The castor at the tail of a 16 kg robot is taller than the space under its chassis plate, so it needs a seat above the plate. Heights are from the floor, radii from the swivel axis.

The plate's top is at 45, with a 90 mm round opening and four holes for M4 countersunk screws from below, on a 104 circle at 45 degrees. The castor's own plate must sit at 70: it is 58 square and 3 thick, with four 5.5 holes on a 46 square. Above the chassis plate its wheels sweep a radius of 39. A battery opening cuts the chassis plate 58 from the axis. Worst load is the robot's full 160 N upward, with 60 N sideways at the wheel's axle when it meets a step. Floor dust must not get into the electronics above. 120 a year.

The castor needs 70 − 45 = 25 mm of height above the plate, a round space to swing in and a roof against dust. That makes a closed cup. Its bore is 90 mm, the same as the plate's opening, so the wheels clear it by 6 mm and there is no ledge to catch grit.

The roof is 7 mm thick, enough for the castor's M5 screws to thread straight into it. The wall is 3 mm.

The flange is 113 mm across, because the battery opening starts 58 mm from the axis; that leaves 1.5 mm. The M4 threads on the 104 mm circle then have 2.5 mm of metal outside them, so I make the flange 10 mm thick to give them length. Everything but the threads is round, so it is turned from 6061-T6 bar and tapped in a jig. A 3 mm chamfer breaks the top edge.

The part in CadQuery (millimetres):

```python
"""Castor riser. A closed cup over the base plate's opening, in which the castor swivels. Its origin is on the swivel axis at the plate's top, 45 above the floor."""

import cadquery as cq

SKIRT_Z = 36
WALL = 3  # thickness of the shell's belly, which lies under the plate
PLATE_T = 6
BASE_Z = SKIRT_Z + WALL
FLOOR_Z = BASE_Z + PLATE_T
CASTOR_H = 70
CASTOR_HOLES = 46
RISER_D, RISER_BORE, RISER_TOP_T, RISER_FLANGE_D, RISER_FLANGE_T, RISER_PCD = 96, 90, 7, 113, 10, 104

room = CASTOR_H - FLOOR_Z
flange = cq.Workplane("XY").circle(RISER_FLANGE_D / 2).extrude(RISER_FLANGE_T)
riser = (
    cq.Workplane("XY")
    .circle(RISER_D / 2)
    .extrude(room + RISER_TOP_T)
    .faces(">Z")
    .edges()
    .chamfer(3)
    .union(flange)
    .faces("<Z")
    .workplane(origin=(0, 0, 0))
    .hole(RISER_BORE, room)
    .faces("<Z")
    .workplane(origin=(0, 0, 0))
    .rarray(CASTOR_HOLES, CASTOR_HOLES, 2, 2)
    .hole(5)
    .faces("<Z")
    .workplane(origin=(0, 0, 0))
    .polarArray(RISER_PCD / 2, 45, 360, 4)
    .hole(4)
)

result = riser
```
